- Carries one end of a hydraulic cylinder's pivot pin under a robot's forearm, and shields the cylinder's flank from rubble. One stands each side.
- Datum: the wrist's axis, x back along the forearm, z up.
- Forearm's side plate: 5 mm structural steel, lower edge at z = -22 up to x = 388, where an end flange begins. This part is welded flat against its inner face. Round the pin boss the side plate is cut away, 55 mm across.
- Pin boss: shank 34 mm, at x = 248, z = -22, welded in. Its 54 mm head lies on this part's outer face, in that cut-out.
- Cylinder: 42 mm across, from that pin forward and slightly down, as far as x = 76; at x = 156 its underside is at z = -54. Its valve hangs below it near x = 200, down to z = -75. Two hose ends point forward from the valve, from x = 187 to x = 153, down to z = -76.
- Button screw M4 x 6: screwed into this part from outside, at x = 374, z = -28.
- Largest cylinder force 17 kN, shared by two such pieces.
- Mud and water.
- 80 a year.

The pin's axis lies right on the lower edge of the side plate, so that plate can't hold it. This piece reaches past the edge and gives the boss steel all round.

I cut it from 5 mm S355. Above, it overlaps the side plate by 22 to 30 mm, enough for a weld along the plate's edge. Only over the boss's head does the overlap shrink to 2.5 mm, so that weld runs on either side of the head. Round the boss there are 13 mm of steel above and about 25 mm below. The shank presses on its hole with 8,500 / (34 x 5) = 50 MPa.

Below, it hangs to z = -66 at x = 156, which is 12 mm lower than the cylinder's underside there. From there back, rubble from the side meets the plate and not the barrel; only the lowest 10 mm of the valve and of its hose ends stay bare. A stone can still tear a hose there, so the lower edge must come down to z = -79 from x = 150 to x = 230, which is 3 mm below the hose ends. In front of x = 150 the hoses themselves still lie bare, and need a spiral sleeve. The plate ends at x = 120, so the barrel's front end is uncovered. Toward the end flange it rises to z = -35, since there is nothing left to shield.

It ends 2 mm short of the flange. The corners are rounded. The small hole near the rear end is drawn at 4 mm, but it is tapped M4 for the button screw. The weld along the side plate's edge stops at x = 368, to leave room for the screw's head.

The model, in CadQuery:

```python
"""Guard under the forearm's side plate, drawn lying flat: x is the brief's x, y is the brief's z, and z is the thickness."""

import math
import cadquery as cq

PLATE = 12
THIN = 5
WRIST_BASE = (248, -22)
ROLL_FLANGE = 400
GUARD_SCREW = (374, -28)

PIN_SHANK = 34
SECOND_END = ROLL_FLANGE - PLATE

# x, y and the radius that rounds the corner
CORNERS = [
    (120, 0, 3),
    (120, -38, 4),
    (156, -66, 4),
    (286, -63, 4),
    (327, -41, 4),
    (SECOND_END - 2, -35, 3),
    (SECOND_END - 2, 8, 3),
]

# The shallow bend at (200, 8) is an arc in the profile
BEND_R = 20
BEND = math.atan2(8, 200 - 120)
BEND_X = 200 + BEND_R * math.tan(BEND / 2)


def on_bend(angle):
    """The point of the bend's arc at an angle back from its top."""
    return (BEND_X - BEND_R * math.sin(angle), 8 - BEND_R + BEND_R * math.cos(angle))


part = (
    cq.Workplane("XY")
    .moveTo(*on_bend(0))
    .threePointArc(on_bend(BEND / 2), on_bend(BEND))
    .polyline([(x, y) for x, y, _ in CORNERS], includeCurrent=True)
    .close()
    .extrude(THIN)
)
for x, y, r in CORNERS:
    part = part.edges(cq.selectors.NearestToPointSelector((x, y, THIN / 2))).fillet(r)

part = (
    part.faces(">Z")
    .workplane(origin=(0, 0, THIN))
    .moveTo(*WRIST_BASE)
    .hole(PIN_SHANK + 0.3)
    .moveTo(*GUARD_SCREW)
    .hole(4)
)

result = part
```
